Behind a boat's propeller the flow needs a smooth end to close on. Design that end piece. It turns with the propeller at 3,000 rpm, either way, in sea water.

Datum is the propeller's flat aft face, 60 mm across, with z pointing aft. Two M3 screws at x = ±16 must hold both your part and the propeller: they pass 4 mm of propeller and then reach a thread 5 mm deep. Cooling water from the motor leaves that face through four 7 mm holes at radius 16, 25 degrees either side of the vertical, and has to get out through your part. Nothing stands behind it.

Eight are needed each year. The screws must be easy to reach, since a damaged propeller is changed in the field.

The cone starts at the propeller's 60 mm and closes over 52 mm to a blunt end 6 mm across. It is printed solid in PETG on its flat base. Its sides only lean inward, so it needs no supports. Epoxy paint seals it.

The screws sit deep: their heads rest 8 mm above the base, at the bottom of 7 mm wells. An M3 x 16 screw then passes 8 mm of cone and 4 mm of propeller, and has 4 mm of thread. A key reaches it straight from astern.

Four 7 mm channels carry the motor's water through. Left plain, channels and wells would break out of the curved side at about z = 36 in feather edges. From z = 31 each therefore opens outward as an 8 mm slot, where the wall is still about 3 mm thick. All holes lie in opposite pairs, so the cone stays balanced.

The part in FreeCAD (millimetres):

```python
"""Tail cone. It turns with the propeller, on the same two screws; its z points aft."""

import math

import FreeCAD as App
import Part
from FreeCAD import Vector

SIDES = (-1, 1)  # the two holes of an opposite pair
CLEAR = {3: 3.4, 4: 4.5, 5: 5.5, 6: 6.6, 8: 9}


def cos(angle):
    return math.cos(math.radians(angle))


def sin(angle):
    return math.sin(math.radians(angle))


HUB_R = 30
TAIL_L = 52
TAIL_SEAT = 8
FLUSH_D = 7
MOUTH_Z = (26, 31)
PROP_SCREW = 16


def bore(x, y, d, depth):
    """A flat-bottomed hole, down from the tip's height."""
    return Part.makeCylinder(d / 2, depth, Vector(x, y, TAIL_L - depth))


PROP_SCREWS = [(side * PROP_SCREW, 0) for side in SIDES]
FLUSH_HOLES = [(side * PROP_SCREW * cos(angle), side * PROP_SCREW * sin(angle)) for angle in (65, 115) for side in SIDES]


def mouths(holes, d, z):
    """Slots that open the holes of a cone outward, so that they leave no feather edge."""
    slots = []
    r = (d + 1) / 2
    for x, y in holes:
        start = math.hypot(x, y)
        end = start + HUB_R
        sides = Part.makePolygon([Vector(start, -r, z), Vector(end, -r, z), Vector(end, r, z), Vector(start, r, z)])
        round_end = Part.Arc(Vector(start, r, z), Vector(start - r, 0, z), Vector(start, -r, z)).toShape()
        slot = Part.Face(Part.Wire(sides.Edges + [round_end]))
        slot.rotate(Vector(0, 0, 0), Vector(0, 0, 1), math.degrees(math.atan2(y, x)))
        slots.append(slot)
    return slots


# The arc leaves the rim parallel to the axis, so its centre is level with the rim
rim = Vector(HUB_R, 0, 3)
tip = Vector(3, 0, TAIL_L)
arc_r = ((rim.x - tip.x) ** 2 + (tip.z - rim.z) ** 2) / (2 * (rim.x - tip.x))
centre = Vector(rim.x - arc_r, 0, rim.z)
half = math.degrees(math.atan2(tip.z - centre.z, tip.x - centre.x)) / 2
middle = centre + Vector(arc_r * cos(half), 0, arc_r * sin(half))

outline = Part.makePolygon([tip, Vector(0, 0, TAIL_L), Vector(0, 0, 0), Vector(HUB_R, 0, 0), rim])
flank = Part.Arc(rim, middle, tip).toShape()
profile = Part.Face(Part.Wire(outline.Edges + [flank]))
part = profile.revolve(Vector(0, 0, 0), Vector(0, 0, 1), 360)

for x, y in FLUSH_HOLES:
    part = part.cut(bore(x, y, FLUSH_D, TAIL_L))
for x, y in PROP_SCREWS:
    part = part.cut(bore(x, y, CLEAR[3], TAIL_L))
    part = part.cut(bore(x, y, FLUSH_D, TAIL_L - TAIL_SEAT))
for slot in mouths(FLUSH_HOLES + PROP_SCREWS, FLUSH_D, MOUTH_Z[1]):
    part = part.cut(slot.extrude(Vector(0, 0, TAIL_L)))

result = part
Part.show(result)
```
